- Back and both sides of a wall-hung IP65 enclosure for a motor starter. A separate roof and floor complete the box and its sealing frame.
- Datum: centre of the door's front face; x right, y back, z up.
- Door: 295 mm square, 16 mm deep. Its 6 mm foam ring, 241 mm square inside and 8 mm wide, starts at y = 2 and must be squeezed by a third.
- A 234 mm square mounting plate, corners cut back 16 mm, goes in from the front. Equipment needs y = 0 to 197.5, where the rail screws end behind the plate.
- Four wall screws with seals for 8.5 mm holes, driven straight from the front.
- Hinge feet stand at y = 20, x = -123 to -130.5. The lock's cam hooks behind the frame at y = 21.5, out to x = 133.
- Load: 12 kg on the wall screws.
- Room: 350 x 350 mm, 232 mm deep.
- Our press brake stays set for a 1.5 mm inside radius.
- 2,000 a year.

The back and sides are one U of 1.5 mm steel, so the hinges, lock and wall screws all pull on the same sheet. It is laser-cut, bent eight times at 1.5 mm radius, welded to roof and floor, then powder coated.

- **Depth 200 mm.** Equipment and back sheet take 197.5 + 1.5 = 199 mm, which leaves 1 mm behind the rail screws.
- **Opening 240 mm.** The plate passes with 3 mm to spare on each side.
- **Sealing frame.** Each side folds inward at y = 20, forward at the opening, then outward as a 7.5 mm lip at y = 6. The lip stands 4 mm from the door's inner face, which squeezes the 6 mm foam by a third. Water that gets past the door's edge runs round the opening in the gutter behind the lip.
- **Wall holes at 220 mm pitch.** Each centre lies 10 mm inside the opening's edge and 9 mm outside the plate's cut corner, so a driver goes straight in. Each hole carries 12 × 9.81 / 4 = 29 N.
- **Stepped front corners.** Roof and floor butt into them with 0.1 mm gaps for welding.

The part in OpenSCAD (millimetres):

```openscad
// Shell. Back and sides; roof and floor butt into the notches and the welds fill the corners.

$fn = 96;
eps = 0.01;

SIZE = 300;
DEPTH = 200;
SHEET = 1.5;
BEND = 1.5;
SEAM = 0.1;
HALF = SIZE / 2;
CORNER = SHEET + BEND;
FRONT = 20;
// gutter round the opening
OPENING = 240;
LIP = 7.5;
LIP_Y = 6;
// a driver reaches them straight through the opening
WALL_HOLE = 8.5;
WALL_PITCH = 220;

SIDE = HALF - SHEET / 2;
NECK = (OPENING + SHEET) / 2;
GUTTER = [
    [SIDE, FRONT + SHEET / 2],
    [NECK, FRONT + SHEET / 2],
    [NECK, LIP_Y + SHEET / 2],
    [OPENING / 2 + LIP, LIP_Y + SHEET / 2]
];

function unit(v) = v / norm(v);
function left(v) = [-v.y, v.x];
function fourfold(x, y) = [[x, y], [-x, y], [-x, -y], [x, -y]];

// One face of the sheet, at distance o to the left of a centre line with square bends of radius r.
function face(points, o, r) =
    let (n = len(points), steps = ceil($fn / 4))
    [
        points[0] + o * left(unit(points[1] - points[0])),
        for (i = [1 : n - 2])
            let (
                u = unit(points[i] - points[i - 1]),
                v = unit(points[i + 1] - points[i]),
                centre = points[i] + r * (v - u),
                radius = r - o * sign(left(u) * v)
            )
            for (k = [0 : steps])
                let (a = 90 * k / steps)
                centre + radius * (u * sin(a) - v * cos(a)),
        points[n - 1] + o * left(unit(points[n - 1] - points[n - 2]))
    ];

// Sheet bent along a centre line.
module folded(points, length, t = SHEET, r = BEND) {
    inner = face(points, t / 2, r + t / 2);
    outer = face(points, -t / 2, r + t / 2);
    linear_extrude(length, center = true)
        polygon(concat(inner, [for (i = [len(outer) - 1 : -1 : 0]) outer[i]]));
}

// Cuts the corners of a folded panel back from the front, at both ends.
module notches(x, z, depth) {
    for (m = [0, 1])
        mirror([0, 0, m])
            translate([-x, 0, z])
                cube([2 * x, depth, HALF - z + eps]);
}

side = concat([[SIDE, DEPTH - SHEET / 2]], GUTTER);

difference() {
    folded(concat([for (i = [len(side) - 1 : -1 : 0]) [-side[i].x, side[i].y]], side), SIZE);
    notches(HALF - CORNER, HALF - CORNER - SEAM, FRONT + CORNER);
    notches(OPENING / 2 + CORNER, OPENING / 2 + CORNER - SEAM, FRONT + CORNER);
    notches(HALF, OPENING / 2 + LIP, LIP_Y + CORNER);
    for (at = fourfold(WALL_PITCH / 2, WALL_PITCH / 2))
        translate([at.x, DEPTH - SHEET - eps, at.y])
            rotate([-90, 0, 0])
                cylinder(d = WALL_HOLE, h = SHEET + 2 * eps);
}
```
